A sprayer's tank sits in two cradles, and this member runs behind them, joining two side cheeks whose inner faces are 890 mm apart. The cradles meet its front face 280 mm to either side of the middle, 8 mm behind the tank. On its top, flush with its rear face, sit two 30 mm square sleeves, 320 mm from the middle, for a sliding spray bar. A wing screw in the top of each sweeps a 25 mm radius and must clear the tank. A pump shelf hangs on its rear face. In a jolt each cradle loads it with 0.4 kN, the spray bar adds 0.2 kN at one sleeve, and the pump shelf 0.15 kN. It meets spray chemicals; 100 a year.

Room for the wing screws, not strength, sets the depth. With a 30 mm deep rail the sleeve's axis would lie 8 + 15 = 23 mm behind the tank, and the 25 mm wings would strike it. A 50 mm deep rail moves the axis to 43 mm and leaves 18 mm free.

So the section is 50 × 30 mm, lying flat, with 2 mm walls. The jolt bends it by roughly 0.4 kN × 165 mm + 0.2 kN × 125 mm = 91 N m. Its section modulus in that direction is about 3,000 mm³, so the stress is 30 MPa, and the pump shelf adds about 10. The closed tube also resists the twist from the pump shelf behind it.

S235 tube is sawn to 890 mm, with no holes of its own. It is zinc-plated together with the welded carrier, and drains through its open ends into holes in the cheeks. The plating hardly reaches the inside of the tube, though, and the 10 mm holes lie at mid-height, so with open holes a level rail would hold spray 8 mm deep on bare steel. It would hold the plater's rinse water just as deep, so the carrier is hung with one cheek down to drain and dry. Then a plastic plug is pressed into each hole from outside, and keeps the spray out.

The model, in build123d:

```python
"""Rear rail, drawn standing on its left end: z runs along it from that end, x points forward to the tank, and y points up."""

from build123d import *

PLATE = 6  # frame, levers and links
FRAME_X = 458  # inner face of a side plate
FRAME_OUT = FRAME_X + PLATE
BEARER = 30
PIVOT_GAP = 3.5
CHEEK_X = FRAME_OUT - 2 * PIVOT_GAP - PLATE  # outer face of the carrier
REAR_RAIL_W = 50
BAR_WALL = 2
THREADS = {6: (1, 10, 6.6, 14.2, 6.6), 8: (1.25, 13, 8.1, 18, 9), 10: (1.5, 15, 9.2, 22.3, 11), 12: (1.75, 16, 11.5, 26.6, 13.5)}
CLEAR = {5: 5.5, **{d: row[4] for d, row in THREADS.items()}}
UP = (Align.CENTER, Align.CENTER, Align.MIN)


def holes(plane, points, d, deep=PLATE):
    """Holes that run from the plane along its normal."""
    with Locations(*[plane.location * Pos(*p) for p in points]):
        Cylinder(d / 2, deep, align=UP, mode=Mode.SUBTRACT)


def box_section(w, h, wall, long):
    """Hollow section along z, from 0."""
    with BuildSketch() as section:
        RectangleRounded(w, h, 1.5 * wall)
        RectangleRounded(w - 2 * wall, h - 2 * wall, 0.5 * wall, mode=Mode.SUBTRACT)
    extrude(section.sketch, long)


w = REAR_RAIL_W
h = BEARER
wall = BAR_WALL
long = 2 * (CHEEK_X - PLATE)  # between the cheeks, whose drain holes are plugged after plating
drilled = ()
d = CLEAR[8]
deep = None

with BuildPart() as tube:
    box_section(w, h, wall, long)
    if drilled:
        holes(Plane.XZ.offset(-h / 2), [(0, z) for z in drilled], d, deep or h)

result = tube.part
```
